When a tree lets go of a robot's sprung side mower, the arm flies back and lands on a rubber buffer. This part holds the buffer; another catches the arm at the far end of its swing.

- Buffer: 40 mm diameter, 30 mm high, with one M8 stud 23 mm long, held by an M8 lock nut 9.2 mm high.
- The buffer's axis lies level, 22 mm above the steel plate that the part stands on.
- Knock: the spring returns about 18 J. Over some 15 mm of squeeze that makes an average of 1.2 kN; allow a peak of 2.5 kN along the buffer's axis.
- The buffer must be replaceable.
- Wet grass and dirt. Each robot has two side mowers, so 80 of these are needed a year.

The stud sets the upper limit on thickness. Its 23 mm must pass the part and fill a 9.2 mm lock nut, which leaves 13.8 mm. I take 12 mm plate.

Strength agrees. The peak of 2.5 kN acts 22 mm above the foot: 55 N m on a section of 44 x 12² / 6 = 1,056 mm³, or 52 MPa. S235 is enough, welded to the plate along its foot. The bead runs along the back, round both ends and 10 mm in from each end on the buffer's side. Between these the buffer's side stays bare, because the buffer hangs only 2 mm above the plate and a bead under it would hold it off the block. With a 3 mm throat the weld sees about 60 MPa.

The block is 44 mm wide and 42 mm high, so the whole back of the 40 mm buffer rests on steel. The two upper corners are rounded to 12 mm.

A plain 9 mm hole, 22 mm up, takes the stud. The buffer then clears the plate by 2 mm and comes off with one nut. The block is cut by laser and the hole drilled.

The part in build123d (millimetres):

```python
"""Stop block, drawn lying down: y points up from the plate, which is at y = -22, and z runs along the stud's axis."""

from functools import cache
from build123d import *

CLEAR = {3: 3.4, 4: 4.5, 5: 5.5, 6: 6.6, 8: 9, 10: 11}  # clearance holes, ISO 273 medium
STOP_BLOCK, STOP_Z = (44, 42, 12), 22


def block(x, y, z, radius=0, mode=Mode.ADD):
    """A box between the given ends in x, y and z, with its upright corners rounded."""
    with BuildSketch(Plane.XY.offset(z[0])) as sketch:
        with Locations((sum(x) / 2, sum(y) / 2)):
            Rectangle(x[1] - x[0], y[1] - y[0])
        if radius:
            fillet(sketch.vertices(), radius)
    extrude(sketch.sketch, amount=z[1] - z[0], mode=mode)


def span(size):
    return -size / 2, size / 2


@cache
def make_stop_block():
    with BuildPart() as stop:
        block(span(STOP_BLOCK[0]), (-STOP_Z, STOP_BLOCK[1] - STOP_Z), (0, STOP_BLOCK[2]))
        fillet(stop.edges().filter_by(Axis.Z).group_by(Axis.Y)[-1], 12)
        Hole(CLEAR[8] / 2)
    return stop.part


result = make_stop_block()
```
